The camera of an underwater robot tilts behind a window, and needs a clear, undistorted view ahead and 35° up and down.

Datum: the centre of the flat front face of the ring that carries the window. The ring is Ø222 with a Ø154 bore. An O-ring lies in its face between radii 87 and 91.2, and needs a flat, smooth mate. The camera and its linkage sweep a ball of radius 76 about the datum.

Through the window's edge pass eight M4 tie rods at radius 105, the first at 22.5° from horizontal. Two Ø12 lamps stand at 99 mm left and right, 9 mm proud of the ring, and a Ø5 pin at 97 mm straight below.

Test pressure 3 bar from outside; sunlight, salt and wiping. Ten a year.

A flat window would bend the view at wide angles and give the linkage no room. A hemisphere centred on the ring's face has an inner radius of 77, just outside the 76 that the camera sweeps.

A dome leaves straight only the rays that pass through its centre, and the lens looks out from further ahead: its front stands 62 mm before the datum. With its pupil at about 45 mm, a ray 30° off the lens's axis is still bent by about 4°, against 8° behind a flat window. The dome alone would miss the undistorted view, so the computer straightens every picture before it is shown or measured, by a calibration from pictures of a chequered board. This is asked of the computer's programmer. It holds for near and far things alike: in water that ray runs 45 · sin 30° / 1.33 = 17 mm from the dome's centre, and drawn back it meets the lens's axis 17 / sin 26° = 39 mm before the datum, within 1 mm of where rays close to the axis meet it. The lens's axis passes within 1 mm of the dome's centre at every tilt, so one calibration under water, before the robot goes to work, serves them all.

Under water the dome also shows far things as if they stood about 0.3 m ahead of the datum, and near ones closer still, so a lens focused far off in air would see them blurred. It must be focused at about 0.2 m from its front before the dome goes on, and the calibration made with that setting.

Cast acrylic is clear and weathers well. With 6 mm of wall the shell carries 0.3 · 80 / (2 · 6) = 2 MPa at test. The bend works harder: the shell brings down 0.3 · 80 / 2 = 12 N per mm of its rim, about 7 mm inside the edge of the seat, and bends the wall there with up to 6 · 12 · 7 / 6² = 14 MPa. That is a fifth of cast acrylic's strength of about 70 MPa.

At ten a year a mould is out of reach, so thick sheet is formed hot over a polished plug. A hemisphere has twice the area of its disc, so the sheet thins to about half and must start more than twice as thick. Turning then brings shell and flange to an even wall, and both sides are polished. Last, the dome is annealed at about 80 °C and cooled slowly, since stresses left by forming and turning would let it craze.

The bend has 10 mm radius inside and 4 mm outside, about one centre, so the wall stays 6 mm there too. The inner curve meets the seat at radius 86.4, which keeps the seat flat over the O-ring. Lamp holes are 12.5 mm.

CAD program (CadQuery, mm):

```python
"""Dome. The origin is the centre of the ring's front face; z points ahead, and y up."""

import math
import cadquery as cq

CLEARANCE = {2: 2.4, 3: 3.4, 4: 4.5, 5: 5.5, 6: 6.6}  # ISO 273, medium
FLANGE_D = 222
RING_BORE = 154
DOME_T, DOME_FILLET = 6, 10
TIE_CIRCLE = 210
TIE_COUNT = 8
LAMP_D = 12
LAMP_R = 99
DOME_PIN_D = 5
DOME_PIN_R = 97


def polar(radius, angle):
    return radius * math.cos(math.radians(angle)), radius * math.sin(math.radians(angle))


def circle_of(radius, count, start=0):
    return [polar(radius, start + k * 360 / count) for k in range(count)]


TIE_POINTS = circle_of(TIE_CIRCLE / 2, TIE_COUNT, 180 / TIE_COUNT)
LAMP_POINTS = circle_of(LAMP_R, 2)

# The fillets inside and outside share a centre, DOME_FILLET above the front face.
inner_r = RING_BORE / 2
outer_r = inner_r + DOME_T
fillet_angle = math.degrees(math.asin(DOME_FILLET / (inner_r + DOME_FILLET)))
fillet_x = polar(inner_r + DOME_FILLET, fillet_angle)[0]

# A hemisphere on a flange
dome = (
    cq.Workplane("XZ")
    .moveTo(0, outer_r)
    .threePointArc(polar(outer_r, (90 + fillet_angle) / 2), polar(outer_r, fillet_angle))
    .tangentArcPoint((fillet_x, DOME_T), relative=False)
    .lineTo(FLANGE_D / 2, DOME_T)
    .lineTo(FLANGE_D / 2, 0)
    .lineTo(fillet_x, 0)
    .tangentArcPoint(polar(inner_r, fillet_angle), relative=False)
    .threePointArc(polar(inner_r, (90 + fillet_angle) / 2), (0, inner_r))
    .close()
    .revolve(360, (0, 0), (0, 1))
)

# Holes for the ties, the lamps and the pin
dome = (
    dome.copyWorkplane(cq.Workplane("XY", origin=(0, 0, DOME_T)))
    .pushPoints(TIE_POINTS)
    .hole(CLEARANCE[4], DOME_T)
    .pushPoints(LAMP_POINTS)
    .hole(LAMP_D + 0.5, DOME_T)
    .pushPoints([(0, -DOME_PIN_R)])
    .hole(DOME_PIN_D + 0.1, DOME_T)
)

result = dome
```
